- Turns the lead screw that sets a robotic mower's cutting height.
- Screw: steel, upright. The gear's seat is 6.2 mm across and knurled, 8.5 mm long, below a 10 mm collar. The gear goes on from below, before the screw is fitted.
- Driven by a pinion with 20 teeth, module 1, 20 degrees, 8 mm wide, on an axis 32 mm away.
- Torque on the screw: 0.13 N m rated, 0.26 at peak, in both directions.
- The nearest fixed part stands 28 mm from the screw's axis.
- Sealed, dry space, greased once.
- One in each of 20,000 mowers a year.

Module 1 at 32 mm centres leaves 44 teeth beside the pinion's 20. That makes the gear 46 mm over its tips, and it passes the nearest part by 5 mm.

Its load is light: 0.26 N m at 22 mm radius is 12 N on the teeth. So I mould it in acetal, which runs quietly with little grease, and make it 8 mm wide to match the pinion.

At this diameter flatness matters more than strength. Both faces are hollowed alike, down to a 3 mm web in the middle, with a rim of about 2.8 mm under the teeth and a hub wall of 2.9. Even walls cool evenly, and the equal hollows keep the gear from dishing.

The hub keeps its full 8 mm length for grip. Its bore is 6.12 mm, so the knurl cuts in as the gear is pressed up to the collar, and carries torque both ways without a key.

The model, in CadQuery:

```python
"""Lift gear."""

import math
import cadquery as cq

MODULE = 1
GEAR_TEETH = 44
GEAR_W = 8
BORE = 6.2 - 0.08
LEAD = 0.4


def tan(degrees):
    return math.tan(math.radians(degrees))


def teeth(count, backlash=0.3):
    """An involute spur gear's outline, 20 degrees, with a tooth on +x."""
    pitch = MODULE * count / 2
    base, tip, root = pitch * math.cos(math.radians(20)), pitch + MODULE, pitch - 1.25 * MODULE

    def flank(r, side, k=0):
        roll = math.acos(min(base / r, 1))
        a = 2 * math.pi * k / count + side * ((math.pi * MODULE - backlash) / (4 * pitch) + tan(20) - math.radians(20) - math.tan(roll) + roll)
        return r * math.cos(a), r * math.sin(a)

    start = max(base, root + 0.3)
    wheel = cq.Workplane("XY").moveTo(*flank(root, -1))
    for k in range(count):
        wheel = (
            wheel.lineTo(*flank(start, -1, k))
            .threePointArc(flank(pitch, -1, k), flank(tip, -1, k))
            .lineTo(*flank(tip, 1, k))
            .threePointArc(flank(pitch, 1, k), flank(start, 1, k))
            .lineTo(*flank(root, 1, k))
        )
        if k < count - 1:
            wheel = wheel.lineTo(*flank(root, -1, k + 1))
    return wheel.close()


rim = MODULE * GEAR_TEETH / 2 - 4
gear = (
    teeth(GEAR_TEETH)
    .extrude(GEAR_W)
    .faces(">Z")
    .workplane(origin=(0, 0, GEAR_W))
    .cskHole(BORE, BORE + 2 * LEAD, 90)
)
for face, web in ((0, GEAR_W / 2 - 1.5), (GEAR_W, GEAR_W / 2 + 1.5)):
    recess = (
        cq.Workplane("XZ")
        .polyline([(6, face), (rim, face), (rim - 0.2, web), (6.2, web)])
        .close()
        .revolve(360, (0, 0), (0, 1))
    )
    gear = gear.cut(recess)

result = gear
```
